A mist filter slides like a drawer under the top of an extraction hood, and is pulled out to the rear each week for washing. A pair of these rails carries it (240 a year).

Datum: the exhaust duct's axis, and the underside of the hood's top sheet.

- The filter is 220 mm wide and 25 mm deep, and weighs 0.75 kg. It lies from 110 mm in front of the axis to 210 mm behind it.
- Only its frame, 10 mm wide along each side, may be covered; the rest must pass air.
- The hood's top is 1.2 mm sheet steel, with a round opening of 197.6 mm on the axis.
- The duct's four screws stand 6.8 mm out under the top, 80 mm to either side of the axis and 80 mm in front of it and behind it. Notches in the filter's frame pass them.
- The hood's rear sheet has its inner face 208.8 mm behind the axis, with a slot for the filter.
- The filter should lie close under the top, so that little air goes round it.
- Flux mist; the hood is painted.

Each rail bears under 4 N, so thin sheet will do: 1.2 mm DC01, laser cut and folded twice into a Z. The same piece, turned round, serves the other side.

The upper flange is 15 mm wide and points outward, away from the duct's opening, where it is welded to the hood's top. The web hangs down so that the lower flange's upper face is 25.5 mm below the top. The 25 mm filter slides on it with 0.5 mm free above, which leaves little room for air to slip past.

The lower flange points inward and is 10 mm wide. The web stands 1.7 mm clear of the filter, so the flange covers 8.3 mm of the 10 mm frame and no filter area. That side clearance also keeps the frame's edge off the 1.2 mm bend radius.

At 314 mm, the rail ends 1.8 mm before the rear sheet.

The part in build123d (millimetres):

```python
"""Filter rail.

x runs along the rail from its middle, which lies 50 mm behind the duct's axis. y points outward from the web's inner face,
111.7 mm to the side of that axis. z = 0 is the underside of the hood's top.
"""

import math
from build123d import *

DEPTH = 1200
THIN = 1.2
HOOD_Y = (290, 810)
MIST_FILTER = (220, 25, 10)
FILTER_PLAY = 0.5
FILTER_Y = (-MIST_FILTER[0] / 2, HOOD_Y[1] - DEPTH / 2)  # from the duct: its frame reaches to the hood's rear side
UP = (0, 0, 1)
RIGHT = (1, 0, 0)
REAR = (0, 1, 0)


def outline(*points):
    """A face through corners (a, b) or (a, b, radius)."""
    spots, ends, edges = [Vector(p[0], p[1]) for p in points], [], []
    for k, (p, spot) in enumerate(zip(points, spots)):
        back, on = (spots[k - 1] - spot).normalized(), (spots[(k + 1) % len(spots)] - spot).normalized()
        radius, half = p[2] if len(p) > 2 else 0, math.radians(back.get_angle(on)) / 2
        ends.append((spot + back * radius / math.tan(half), spot + on * radius / math.tan(half)))
        if radius:
            edges.append(Edge.make_three_point_arc(ends[k][0], spot + (back + on).normalized() * (radius / math.sin(half) - radius), ends[k][1]))
    edges += [Edge.make_line(a[1], b[0]) for a, b in zip(ends, ends[1:] + ends[:1]) if (a[1] - b[0]).length > 1e-6]
    return Face(Wire.combine(edges)[0])


def bent(t, *points, radius=None):
    """The section of folded sheet: points run along one face, the metal lies to their left, the inside radius is t unless it is given."""
    spots, inside = [Vector(p) for p in points], radius or t
    lefts = [(b - a).normalized().rotate(Axis.Z, 90) for a, b in zip(spots, spots[1:])]
    near, far = [], []
    for spot, before, after in zip(spots, lefts[:1] + lefts, lefts + lefts[-1:]):
        other, turn = spot + (before + after) * t / (1 + before.dot(after)), before.cross(after).Z
        radii = (0, 0) if abs(turn) < 1e-9 else (inside + t, inside) if turn > 0 else (inside, inside + t)
        near.append((spot.X, spot.Y, radii[0]))
        far.append((other.X, other.Y, radii[1]))
    return outline(*near, *far[::-1])


def prism(face, axis, start, end, mode=Mode.ADD):
    """Extrudes a face along an axis. The face is drawn in (y, z) for "x", (x, z) for "y" and (x, y) for "z"."""
    plane, way = {"x": (Plane.YZ, RIGHT), "y": (Plane.XZ, REAR), "z": (Plane.XY, UP)}[axis]
    extrude(face.moved(Location(Vector(way) * start) * plane.location), amount=end - start, dir=way, mode=mode)


(_, deep, frame), half = MIST_FILTER, (FILTER_Y[1] - FILTER_Y[0]) / 2 - 3
with BuildPart() as rail:
    prism(bent(THIN, (15, 0), (0, 0), (0, -deep - FILTER_PLAY), (-frame, -deep - FILTER_PLAY)), "x", -half, half)

result = rail.part
```
